In busbar trunking, four live bars and an earth bar are clamped in an earthed metal housing. This part completes the insulation round the live ones. Positions in mm from the stack's centre plane (x, toward the neutral), mid-height (z) and mid-length (y).

- Live bars, in 0.5 mm of film, fill x −8.6 to 14.4. A film channel over their edges reaches z ±48.5 and y ±515. The earth bar begins at x −9.14.
- Live copper needs 1.0 mm of film toward the metal at x 14.9, which ends at y ±490. At its edges it needs 1.5 mm in the stack, up to y ±500, and 1.0 mm beyond.
- Housing decks lie at z −49 and 50.
- The outer bars turn outward from y ±506, and all five spread to x ±38.9. Their edges need cover there too, between jaws at x ±41. The housing ends at y ±635.
- Bars at 103 °C; 0.65 MPa on the faces; bars slide lengthwise.
- 1,200 a year.

A joint in the insulation would be its weak place, so one piece covers the neutral's face, both edges of the stack and the fans. It is laser cut from 0.5 mm polyester film and folded hot into a channel. With the film already there, 0.5 mm makes up the 1.0 mm on the face and the 1.5 mm at the edges of the stack. Over the fans, where the inner channel has ended, it makes up 1.0 mm.

The channel is 97 mm high inside, to slip over the inner channel. Its legs end level with the earth bar's face, so they overlap the inner channel's legs across all four live bars.

The wall stops at y ±500, before the neutral turns outward. Only the legs run on, into four aprons of 79 x 130 mm. They cover the spread bars, 77.8 mm over their film, yet pass between the jaws, and end 2 mm inside the housing. That is too short: over the decks' last 2 mm the live edges have only their own 0.5 mm of film, not 1.0 mm. The aprons must be 134 mm long, to end 2 mm outside the housing, where the end spacer leaves them 3.4 mm. A 3 mm relief parts each apron from the wall and its fold, so that folding doesn't tear it. In the relief the neutral's edge still has 1.0 mm, from its own film and the inner channel, which runs on to y ±515.

The model, in build123d:

```python
"""Stack liner. Here x points away from the neutral, opposite to the brief's x."""

from build123d import *

BAR_COUNT = 5
BAR_H = 95
BAR_T = 4.76  # half-hard stock strip, 3/16 inch
WRAP_T = 0.5  # two layers of polyester film with their adhesive
WRAP_H = BAR_H + 2 * WRAP_T
WRAP_W = BAR_T + 2 * WRAP_T
STACK_PITCH = WRAP_W
STACK_HALF = BAR_COUNT * STACK_PITCH / 2
STACK_L = 1000  # the lined length
LINER_T = WRAP_T
EARTH_LINER_X = STACK_HALF - STACK_PITCH  # inner face of the inner channel's wall, on the live bar next to the earth bar
APRON_W, APRON_L, APRON_R = 79, 130, 3  # the stack liner runs on over and under the fanned bars
APRON_RELIEF = 3  # beside its folds
APRON_Y = (STACK_L + APRON_L) / 2 + APRON_RELIEF
CORE_HALF = WRAP_H / 2 + 2 * LINER_T
STACK_LINER = (-STACK_HALF, EARTH_LINER_X + LINER_T, WRAP_H + 2 * LINER_T, STACK_L)


def span(x0, x1, z0, z1, mode=Mode.ADD):
    """A rectangle between two widths and two heights, in the open sketch."""
    with Locations(((x0 + x1) / 2, (z0 + z1) / 2)):
        Rectangle(abs(x1 - x0), abs(z1 - z0), mode=mode)


def film_channel(wall_x, tip_x, high, length):
    """A channel of film that opens toward +x."""
    with BuildPart() as channel:
        with BuildSketch(Plane.XZ) as section:
            span(wall_x - LINER_T, tip_x, -high / 2 - LINER_T, high / 2 + LINER_T)
            span(wall_x, tip_x, -high / 2, high / 2, Mode.SUBTRACT)
            fillet(section.vertices().group_by(Axis.X)[1], LINER_T)
            fillet(section.vertices().group_by(Axis.X)[0], 2 * LINER_T)
        extrude(amount=length / 2, both=True)
    return channel.part


# Lies on the neutral; its legs lap the inner channel's over their whole width, and end in aprons
wall_x, tip_x, high, _ = STACK_LINER
with BuildPart() as liner:
    add(film_channel(*STACK_LINER))
    with BuildSketch(Plane.XY.offset(high / 2), Plane.XY.offset(-CORE_HALF)):
        span(wall_x + APRON_RELIEF, tip_x, -APRON_Y, APRON_Y)
        with GridLocations(0, 2 * APRON_Y, 1, 2):
            RectangleRounded(APRON_W, APRON_L, APRON_R)
    extrude(amount=LINER_T)

result = liner.part
```
